A coil spring round the piston rod of a small air cylinder needs a seat at its moving end. The spring is 22 mm outside, of 2.2 mm wire, and pushes with 74 to 150 N as it works at every stride.

The rod is 8 mm in diameter, hardened and ground to 7.97 mm. The seat rests against its shoulder, which is only 12 mm across and flattened to 8 mm thick, so it touches at two small lands. Measured from that shoulder, the lip of the cylinder's wiper comes as near as 12 mm at full stroke.

The spring must stay centred and must not scratch the rod or rattle. No oil is wanted here. We need 300 a year.

Acetal slides on steel without oil and can't mark the ground rod. At 300 a year it is turned from bar in one clamping.

The flange is 22 mm across, to carry the whole end coil, and 2 mm thick. The rod's two lands give about 38 mm² of contact, so 150 N makes 4 MPa, which acetal bears easily.

A spigot of 17 mm diameter stands inside the spring's 17.6 mm bore: close enough to centre it, loose enough to let the coils move. Its end tapers over the last 2 mm, so the coils slide on without catching.

The guide is 7 mm long in all, which leaves 5 mm to the wiper at full stroke. The bore is 8 mm, which leaves 0.03 mm of play on the rod. No fastening is needed, since the spring always pushes it against the shoulder.

CAD program (OpenSCAD, mm):

```openscad
// Spring guide.

$fn = 96;

ROD_D = 8;
GUIDE_BASE = 2;
GUIDE_L = 7;
SPRING_OD = 22;
SPRING_WIRE = 2.2;

GUIDE_R = SPRING_OD / 2 - SPRING_WIRE - 0.3;
GUIDE_PROFILE = [
    [SPRING_OD / 2, 0],
    [SPRING_OD / 2, GUIDE_BASE],
    [GUIDE_R, GUIDE_BASE],
    [GUIDE_R, GUIDE_L - 2],
    [GUIDE_R - 1, GUIDE_L]
];

rotate_extrude()
    polygon(concat([[ROD_D / 2, 0]], GUIDE_PROFILE, [[ROD_D / 2, GUIDE_L]]));
```
